A hollow stub on which a robot's axle rocks ±12°. It belongs to the axle and turns inside the hull.

- Datum: z along the rocking axis, from the axle's centre toward the hull.
- Axle: titanium tube, 114.3 outside, 102.3 inside, with a 60.2 hole in its wall. Motors inside it fill a radius of 49, but only 40 within 55 mm of the rocking axis.
- A stainless journal sleeve, bore 46, is pressed on from z = 61 to 136.7. It runs in two bushes centred near z = 83 and 123.
- A thrust washer, bore 45.1, lies from z = 136.7 to 141.7. A 10 mm thick M45 × 1.5 lock nut holds it.
- Two 9 mm motor cables pass through the middle.
- Load: up to 4.8 kN across the axis, at z = 0, when the axle is rocked fully against its springs.
- 80 a year; splash and mud outside the seal.

Bending is worst at the first bush: 4.8 kN × 83 mm = 398 N m. The section there is 46 outside and 30 inside, so the stress is 398,000 / 7,830 = 51 MPa. A kerb blow of three times that is still below titanium's 275.

The stub must weld to the titanium axle tube, hence titanium grade 2. Titanium galls when it slides, so it carries the stainless sleeve and never touches a bush itself.

It is turned in steps that each do one job. A 60 mm boss enters the tube's hole and ends at z = 41. At the hole's top and bottom, where bending loads the weld most, the tube's outside has curved back to z = 48.6, and a boss that ended at z = 49.5 would miss the wall by 0.9 mm. This one fills the wall all round, whose inner edge lies at z = 41.4 at the lowest, and still clears the motors by 1 mm. A 46.05 seat grips the sleeve, which stops against the boss at z = 61. The M45 thread starts inside the washer and runs to z = 155, 3 mm past the nut.

The 30 mm bore takes both cables side by side, and its chamfered mouths keep them from chafing as the axle rocks.

The model, in FreeCAD:

```python
"""Trunnion."""

import FreeCAD as App
import Part
from FreeCAD import Vector

LEAD = -1
TIGHT = 0.05
TRUNNION_BOSS = 60
TRUNNION_CORE = 46
TRUNNION_BORE = 30
TRUNNION_THREAD = 45
JOURNAL_Z = 61
SLEEVE_Z = (72, 134)
BUSH_FLANGE = 2.5
WASHER_Z = SLEEVE_Z[1] + BUSH_FLANGE + 0.2


def section(corners):
    """Half the section of a turned piece, as (radius, z)."""
    points = [Vector(r, 0, z) for r, z in corners]
    return Part.Face(Part.makePolygon(points + points[:1]))


core, thread, end = (TRUNNION_CORE + TIGHT) / 2, TRUNNION_THREAD / 2, 155
bore, boss = TRUNNION_BORE / 2, TRUNNION_BOSS / 2

# the boss fills the tube's wall, whose inner edge curves back to z = 41.4
profile = section([(bore, 41 + 2), (bore + 2, 41), (boss, 41), (boss, JOURNAL_Z), (core, JOURNAL_Z),
                   (core, WASHER_Z - 1 - 0.3), (core - 0.3, WASHER_Z - 1),
                   (thread - 1.2, WASHER_Z - 1), (thread - 1.2, WASHER_Z + 2), (thread, WASHER_Z + 2),
                   (thread, end + LEAD), (thread + LEAD, end), (bore + 2, end), (bore, end - 2)])

result = Part.makeSolid(profile.revolve(Vector(0, 0, 0), Vector(0, 0, 1), 360))
Part.show(result)
```
